Design the piston of a pneumatic gripper: it runs 8.6 mm in a 44 mm bore at up to 8 bar, takes about 700 N of side force, and 600 are built a year. With heights from the face it rests on when closed, that face lies in a 26 mm pocket whose rim is 2 mm high, with an 11 mm well 3 mm deep in the middle of its floor for the head of the rod's screw; at the other end of travel the piston stops on a 19 mm gland that ends at 13.3 mm, under a ceiling at 19.5 mm. It carries a 12 mm steel rod whose end stands at 3.2 mm when closed, with an M5 thread for a 20 mm screw and a 1.5 mm pin that stands out 1 mm at radius 4.2, toward 0°, and magnetic switches outside the bore, at 36.5° and 323.5°, must sense it.

The gland takes up the middle of the cylinder, so the piston is a dish: 20 mm wide inside, with its floor at 4.7 mm, which meets the gland after 8.6 mm. Its total height of 10.4 mm leaves 0.5 mm under the ceiling. Below, a 25 mm hub fits the pocket and keeps the rim off its edge.

I turn it from 6061-T6 bar, with a second chucking for the hub. One groove holds a PTFE guide ring 2.4 mm wide: 700 / (44 × 2.4) = 6.6 MPa. The other squeezes an X-ring of 2.62 mm cord to 2.25 mm, or 14%.

The rod centres in a seat 1.5 mm deep. The screw bears on a bonded seal in a 1 mm recess. A hole for the pin fixes the angle, so that magnets in two 6.1 mm pockets face the switches.

CAD program (build123d, mm):

```python
"""Piston."""

import math
from build123d import *

CLEAR = {2: 2.2, 2.5: 2.7, 3: 3.4, 4: 4.3, 5: 5.3}
DRILL_POINT = 140
BORE_D = 44  # fine-bored, hard anodised and honed to Ra 0.3
PISTON_D, PISTON_H, PISTON_EDGE, PISTON_LAND = BORE_D - 0.3, 10.4, 0.3, 0.8
HUB_D, HUB_H, DISH_D, DISH_Z = 25, 2.5, 20, 4.7
GUIDE_GROOVE_D, GUIDE_GROOVE_W, GUIDE_GROOVE_Z = 40.85, 2.5, HUB_H + PISTON_LAND
PISTON_GROOVE_D, PISTON_GROOVE_W = 39.5, 3
PISTON_GROOVE_Z = PISTON_H - PISTON_LAND - PISTON_GROOVE_W
ROD_SEAT_Z, ROD_SEAT_EDGE = DISH_Z - 1.5, 0.2
PISTON_SCREW = 5
SCREW_SEAT_D, SCREW_SEAT_DEPTH = 10.5, 1
PIN_R = 4.2
PIN_ROOM = (1.7, 1.2)  # in the piston, which slips over the pin
MAGNET_D, MAGNET_H, MAGNET_R, MAGNET_PLAY = 6, 3, 16.3, 0.1
BUSH_BORE = 12
KEYHOLE_R, KEYHOLE_ACROSS = 26, {60: -11.3, 300: 11.3}  # each switch: out along 60 or 300 degrees, and across to the left
MAGNET_ANGLES = [flank + math.degrees(math.atan2(across, KEYHOLE_R)) for flank, across in KEYHOLE_ACROSS.items()]
ON_FLOOR = (Align.CENTER, Align.CENTER, Align.MIN)


def polar(radius, angle, across=0):
    """The point that lies radius out along a direction, and across to its left."""
    c, s = math.cos(math.radians(angle)), math.sin(math.radians(angle))
    return radius * c - across * s, radius * s + across * c


def point_length(d):
    return d / 2 / math.tan(math.radians(DRILL_POINT / 2))


def turned(points):
    """A solid of revolution about Z from (radius, z) corners."""
    with BuildPart() as solid:
        with BuildSketch(Plane.XZ):
            with BuildLine():
                Polyline(*points, close=True)
            make_face()
        revolve(axis=Axis.Z)
    return solid.part


def hole(*steps, mouth=0, point=True):
    """The room of a hole down from z = 0: (diameter, depth) steps, a 45 degree mouth, a drill's point."""
    points, top = [(0, 0), (steps[0][0] / 2 + mouth, 0)], mouth
    for d, depth in steps:
        points += [(d / 2, -top)] * bool(top) + [(d / 2, -depth)]
        top = depth
    return turned(points + [(0, -top - point * point_length(steps[-1][0]))])


def groove(outside_d, root_d, z, width):
    """Corners (radius, z) of a seal's groove, upward."""
    return [(outside_d / 2, z), (root_d / 2, z), (root_d / 2, z + width), (outside_d / 2, z + width)]


rim, seat = PISTON_D / 2, BUSH_BORE / 2
with BuildPart() as piston:
    add(turned([(CLEAR[PISTON_SCREW] / 2, SCREW_SEAT_DEPTH), (SCREW_SEAT_D / 2, SCREW_SEAT_DEPTH), (SCREW_SEAT_D / 2, 0),
                (HUB_D / 2 - PISTON_EDGE, 0), (HUB_D / 2, PISTON_EDGE), (HUB_D / 2, HUB_H),
                (rim - PISTON_EDGE, HUB_H), (rim, HUB_H + PISTON_EDGE),
                *groove(PISTON_D, GUIDE_GROOVE_D, GUIDE_GROOVE_Z, GUIDE_GROOVE_W),
                *groove(PISTON_D, PISTON_GROOVE_D, PISTON_GROOVE_Z, PISTON_GROOVE_W),
                (rim, PISTON_H - PISTON_EDGE), (rim - PISTON_EDGE, PISTON_H),
                (DISH_D / 2 + PISTON_EDGE, PISTON_H), (DISH_D / 2, PISTON_H - PISTON_EDGE), (DISH_D / 2, DISH_Z),
                (seat + ROD_SEAT_EDGE, DISH_Z), (seat, DISH_Z - ROD_SEAT_EDGE),
                (seat, ROD_SEAT_Z), (CLEAR[PISTON_SCREW] / 2, ROD_SEAT_Z)]))
    with Locations(*[(*polar(MAGNET_R, angle), HUB_H) for angle in MAGNET_ANGLES]):
        Cylinder((MAGNET_D + MAGNET_PLAY) / 2, MAGNET_H, align=ON_FLOOR, mode=Mode.SUBTRACT)
    with Locations((PIN_R, 0, ROD_SEAT_Z)):
        add(hole(PIN_ROOM, point=False), mode=Mode.SUBTRACT)

result = piston.part
```
